- Runs parallel to a toy's leg, inside it, and keeps the foot level while the leg swings ±10°.
- Datum: lower pivot; t runs outward along its axis from the foot's inboard face. Sizes in mm.
- Lower pivot: fixed boss 5.2 across, between foot faces at t 0 and t 3.4.
- Upper pivot: 49 straight above. A steel pin, 3 across and 18 long, must be held fast in the link and reach inboard to t −12.1, where the torso carries it. A post in the leg stands at t 6.5.
- Room: from 20.5 to 32.5 above the datum, the calf keeps the link at least 1.5 ahead of the line between the pivots. Wires pass 11 ahead of that line. A round cap at the hip, 13.2 across, has its centre 11 ahead of the upper pivot and 4.5 below it. With the leg upright, a screw tube in the calf, 8.5 across, stands 4.3 behind the lower pivot and 13.7 above it.
- Load: 12 N, push or pull, when the toy is about to tip.
- Slack at the pivots tilts the toy.
- 100,000 a year.

Slack matters more than strength here, so the pivots come first. The eye is 5.32 mm on the 5.2 mm boss. The steel pin is pressed into a 2.9 mm bore, so there is no play between pin and link. That bore runs through a head 6 mm long, which keeps the pin square.

The calf stops the link from running straight. It bows forward, and there I widen it to about 8 mm, because the load line then passes outside it. The highest bending stress is just above the bow, where it is 5.6 mm wide: 12 N × 3.4 mm over 15.7 mm³ is 2.6 MPa. That leaves a wide margin.

The body is 3 mm thick, to fit the 3.4 mm gap in the foot. A spine, 2 mm wide and 2.5 mm high, stiffens it against buckling sideways. Acetal slides well on the boss, and the flat inner face is the mould's parting plane.

The model, in CadQuery:

```python
"""Left link. x runs outward from the leg's seam, which is at t 3.4; y runs back from the hip's axis, and z up from the floor. The lower pivot lies at y 11, z 29.5."""

import math
import cadquery as cq

RIB_DRAFT = 0.6
SNUG = 0.12  # play on the diameter at hips, ankles and links, which hold the robot upright
LEAD_IN = 0.3  # chamfer on pegs and bores
BOSS_D = 5.2
HIP_Z = 74
ANKLE_Z = 25
PIN_D = 3
LINK_OFFSET = (11, 4.5)
LINK_X = (-3.2, -0.2)
LINK_HEAD_D = 5.6
LINK_EYE_D = 8.4
LINK_ROWS = [(31, 7.8, 14.2), (42, 3.6, 10.5), (51, 1, 9.2), (62.5, 0.9, 8.8), (66, 4.8, 10.4), (70, 8.2, 12.5), (78, 8.4, 13.5)]  # z, front, back
SPINE_W, SPINE_H = 2, 3
LINK_TOP, LINK_FOOT = (LINK_OFFSET[0], HIP_Z + LINK_OFFSET[1]), (LINK_OFFSET[0], ANKLE_Z + LINK_OFFSET[1])


def make_left_link():
    """Parallel to the leg, it keeps the sole flat and the torso upright. It is widest where it bows in at the knee, and its head is pressed on a steel pin."""
    low, high = LINK_X
    thick = high - low
    head_h = thick + SPINE_H
    middle = [((front + back) / 2, z) for z, front, back in LINK_ROWS[1:]]
    side = cq.Workplane("YZ", origin=(low, 0, 0))

    outline = [(back, z) for z, _, back in LINK_ROWS] + [(front, z) for z, front, _ in reversed(LINK_ROWS)]
    link = side.polyline(outline).close().extrude(thick)
    link = link.union(side.moveTo(*LINK_FOOT).circle(LINK_EYE_D / 2).extrude(thick))
    link = link.cut(side.moveTo(*LINK_FOOT).circle((BOSS_D + SNUG) / 2).extrude(thick))

    # a spine against buckling
    ridge = [(y + SPINE_W / 2, z) for y, z in middle] + [(y - SPINE_W / 2, z) for y, z in reversed(middle)]
    link = link.union(cq.Workplane("YZ", origin=(high, 0, 0)).polyline(ridge).close().extrude(SPINE_H - 0.5))

    head = cq.Solid.makeCone(
        LINK_HEAD_D / 2,
        LINK_HEAD_D / 2 - head_h * math.tan(math.radians(RIB_DRAFT)),
        head_h,
        cq.Vector(low, *LINK_TOP),
        cq.Vector(1, 0, 0),
    )
    link = link.union(cq.Workplane(obj=head))
    link = link.cut(side.moveTo(*LINK_TOP).circle((PIN_D - 0.1) / 2).extrude(head_h))
    return link.faces("<X").edges(cq.selectors.RadiusNthSelector(0)).chamfer(LEAD_IN)


result = make_left_link()
```
